The shaft carries an overhung drive wheel and is turned by three planet gears at its inner end. Datum: the face where the wheel bearing's inner ring stops; "out" is toward the wheel.

- Bearing: bore 39 mm, from 0 to 37 mm out. A seal sleeve follows to 50 mm.
- Wheel hub: bore 38 mm, from 50 to 80 mm out; key 10 × 8 × 22 mm centred at 63.5 mm. An M20 × 50 screw and a washer clamp everything with 30 kN.
- Planets: three 10 m6 pins on a 60 mm circle; their washers run on a face 14 mm in. Three M5 screws on a 66 mm circle, midway between.
- A ball bearing, 22 mm outside and 6 mm wide, is bonded in from the inner end and stops 7.5 mm in.
- A fixed hub, bore 60 mm, reaches 3.5 mm in; beyond it the room is 88 mm across.
- 4,000 N at 62 mm out, turning; 90 N m peak.
- 30,000 a year.

Wheel shaft and planet carrier are one piece, so no joint between them has to pass the 90 N m. The shape is a slim shank with a wide flange. Forging extrudes the one and upsets the other, where turning from 84 mm bar would waste most of the steel. 42CrMo4 is quenched and tempered, then machined; journal and wheel seat are ground.

The diameters step up inward: 38 mm for the wheel, 39 mm for the bearing, 48 mm at its shoulder. The bearing thus slides freely over the wheel seat. The load bends the bearing's middle with 4,000 × 43.5 mm = 174 N m, which is about 31 MPa with the 17.5 mm screw hole taken out.

The shank ends 2.5 mm inside the hub's face, so the washer presses on the hub and not on the shaft. The flange is 84 mm across and 9 mm thick. It starts 1.5 mm behind the fixed hub, and its pin holes are 9.98 mm for a press fit.

CAD program (FreeCAD, mm):

```python
"""Output shaft. Wheel shaft and output carrier in one forging.

The axis is X, and +x points out, toward the wheel. The datum, where the bearing's inner ring stops, is at x = -84.
"""

import math
import FreeCAD as App
import Part
from FreeCAD import Vector

LEAD = 0.5  # lead-in chamfers
JOURNAL = 0.01
SNUG = 0.02
TAP_DRILL = {3: 2.5, 4: 3.3, 5: 4.2, 6: 5.0, 20: 17.5}
TAP_DEPTH = {3: (7.5, 10), 4: (10.5, 13.5), 6: (13.5, 16.5), 20: (50, 59)}  # thread and drill
DRILL_POINT = 140
SEAT_D = 38  # wheel seat
WHEEL_KEY = (10, 8, 22)  # DIN 6885 A
WHEEL_KEY_X = -20.5
WHEEL_KEY_SINK = 5
WHEEL_SCREW = 20
TAPER = (39, 68, 37)  # double-row tapered hub unit, which its maker sets: bore, outside, width
OUTER_CONE = -47
INNER_CONE = OUTER_CONE - TAPER[2]
MODULE = 1.25
RING_TEETH = 72
SUN2_TEETH = 24
PLANET2_TEETH = (RING_TEETH - SUN2_TEETH) // 2
ORBIT2 = MODULE * (SUN2_TEETH + PLANET2_TEETH) / 2
CARRIER_D = 84
POST_PCD = 66
PIN_D = 10
CARRIER2_FRONT, CARRIER2_BACK = -89, -98
PILOT_BEARING, PILOT_FLOOR = (10, 22, 6), -91.5  # 6900
SHAFT_END, JOURNAL_FRONT, COLLAR_D = -6.5, -35.5, 48


def turned(corners):
    """A solid turned about X, from the (x, diameter) corners of its half section."""
    points = [Vector(x, d / 2, 0) for x, d in corners]
    face = Part.Face(Part.makePolygon(points + [points[0]]))
    return face.revolve(Vector(0, 0, 0), Vector(1, 0, 0), 360)


def bored(profile):
    """All that lies within a turned profile."""
    return turned([(profile[0][0], 0), *profile, (profile[-1][0], 0)])


def bolt_circle(pcd, count, start=0):
    turns = [math.radians(start + 360 * k / count) for k in range(count)]
    return [(pcd / 2 * math.cos(a), pcd / 2 * math.sin(a)) for a in turns]


def tapped(size, mouth, x):
    """A blind tapped hole on the axis with a 90 degree mouth, going in from x."""
    thread, drill = TAP_DEPTH[size]
    d = TAP_DRILL[size]
    point = d / 2 / math.tan(math.radians(DRILL_POINT / 2))
    return turned([(x, 0), (x, mouth), (x - (mouth - size) / 2, size), (x - thread, size),
                   (x - thread, d), (x - drill, d), (x - drill - point, 0)])


OUT = Vector(1, 0, 0)
PINS2 = bolt_circle(2 * ORBIT2, 3)
POSTS = bolt_circle(POST_PCD, 3, 60)
PIN_HOLE = PIN_D - SNUG


def keyseat(key, x, floor):
    """The pocket for a DIN 6885 A key, open toward +y."""
    width, height, length = key
    r = width / 2
    back, front = x - length / 2 + r, x + length / 2 - r
    a, b = Vector(back, floor, -r), Vector(front, floor, -r)
    c, d = Vector(front, floor, r), Vector(back, floor, r)
    outline = Part.Wire([
        Part.LineSegment(a, b).toShape(),
        Part.Arc(b, Vector(front + r, floor, 0), c).toShape(),
        Part.LineSegment(c, d).toShape(),
        Part.Arc(d, Vector(back - r, floor, 0), a).toShape(),
    ])
    return Part.Face(outline).extrude(Vector(0, height, 0))


JOURNAL_D = TAPER[0] + JOURNAL
OUTPUT_PROFILE = [(SHAFT_END, SEAT_D - 2), (SHAFT_END - 1, SEAT_D - SNUG), (JOURNAL_FRONT, SEAT_D - SNUG), (JOURNAL_FRONT - 2, JOURNAL_D), (INNER_CONE, JOURNAL_D),
                  (INNER_CONE, COLLAR_D), (CARRIER2_FRONT, COLLAR_D + 2), (CARRIER2_FRONT, CARRIER_D - 1), (CARRIER2_FRONT - LEAD, CARRIER_D),
                  (CARRIER2_BACK + LEAD, CARRIER_D), (CARRIER2_BACK, CARRIER_D - 1)]
PILOT_POCKET = PILOT_BEARING[1] + 0.03  # room for retaining compound
PILOT_SEAT = [(CARRIER2_BACK, PILOT_POCKET + 2 * LEAD), (CARRIER2_BACK + LEAD, PILOT_POCKET), (PILOT_FLOOR, PILOT_POCKET), (PILOT_FLOOR, PILOT_BEARING[1] - 4),
              (PILOT_FLOOR + 1, PILOT_BEARING[1] - 4)]
SHAFT_MOUTH = 23

shaft = bored(OUTPUT_PROFILE)
# the corner where the journal meets the collar
corner = [e for e in shaft.Edges
          if isinstance(e.Curve, Part.Circle)
          and abs(e.Curve.Radius - JOURNAL_D / 2) < 1e-4
          and abs(e.Curve.Center.x - INNER_CONE) < 1e-4]
shaft = shaft.makeFillet(0.8, corner)

shaft = shaft.cut(bored(PILOT_SEAT))
shaft = shaft.cut(tapped(WHEEL_SCREW, SHAFT_MOUTH, SHAFT_END))
shaft = shaft.cut(keyseat(WHEEL_KEY, WHEEL_KEY_X, SEAT_D / 2 - WHEEL_KEY_SINK))

carrier_width = CARRIER2_FRONT - CARRIER2_BACK
for y, z in PINS2:
    origin = Vector(CARRIER2_BACK, y, z)
    sink = PIN_D / 2 + LEAD
    shaft = shaft.cut(Part.makeCylinder(PIN_HOLE / 2, carrier_width, origin, OUT))
    shaft = shaft.cut(Part.makeCone(sink, 0, sink, origin, OUT))
for y, z in POSTS:
    shaft = shaft.cut(Part.makeCylinder(5 / 2, carrier_width, Vector(CARRIER2_BACK, y, z), OUT))  # tapped M5

result = shaft
Part.show(result)
```
